A robot's two eyes look left and right together, moved by one micro servo. This part joins the servo's crank to both eyes.

- Eye axes: upright, 64 mm apart. Each eye has a lever pin 16 mm behind its axis.
- Crank: also 16 mm long. Its axis is midway between the eyes and 18 mm further back, so its pin lies 34 mm behind the line through the eyes.
- Pins: 2.2 mm thread-forming screws, threaded up to the head and without a shoulder, driven until 3.6 mm is left between the lever's face and the screw head.
- Movement: 15° each way, without visible play or binding.
- Force: 0.15 N m at the crank, about 9 N.
- 100 a year, dry, inside the head.

Three equal levers on parallel axes keep both eyes parallel at every angle, provided the link's holes repeat the spacing of the axes exactly. The holes therefore lie 32 mm to each side of the middle one and 18 mm ahead of it, which makes the link a shallow V.

With 9 N to carry, strength hardly matters. I print it in PA12 powder, which slides on the steel screws without bushes and needs no tool for 100 a year.

The link is 3 mm thick, so 0.6 mm of the 3.6 mm stays free. Only the fitter keeps it so: a screw driven home clamps the link, and the eyes bind. Each screw is turned in until its head touches the link, then back three quarters of a turn, which at 0.8 mm pitch is 0.6 mm. The holes are 2.4 mm for the 2.2 mm screws. Powder printing can leave holes this small 0.1 to 0.2 mm undersize, which would use up that play, so a 2.4 mm drill is run through them after printing. Both arms are 7 mm wide, which leaves 2.3 mm of nylon round each hole.

CAD program (CadQuery, mm):

```python
"""Eye link."""

import math
import cadquery as cq

EYE_X = 32
EYE_LEVER = 16
LINK_T = 3
EYE_PAN_SERVO_Y = 18  # about the point between the eyes


def flat_link(pins):
    link = cq.Workplane("XY")
    for (ax, ay), (bx, by) in zip(pins, pins[1:]):
        length = math.hypot(bx - ax, by - ay)
        angle = math.degrees(math.atan2(by - ay, bx - ax))
        link = link.union(
            cq.Workplane("XY")
            .center((ax + bx) / 2, (ay + by) / 2)
            .slot2D(length + 7, 7, angle)
            .extrude(LINK_T)
        )
    holes = cq.Workplane("XY").pushPoints(pins).circle(1.2).extrude(LINK_T)
    return link.cut(holes)


EYE_PINS = ((-EYE_X, EYE_LEVER), (0, EYE_PAN_SERVO_Y + EYE_LEVER), (EYE_X, EYE_LEVER))


def make_eye_link():
    return flat_link(EYE_PINS)


result = make_eye_link()
```
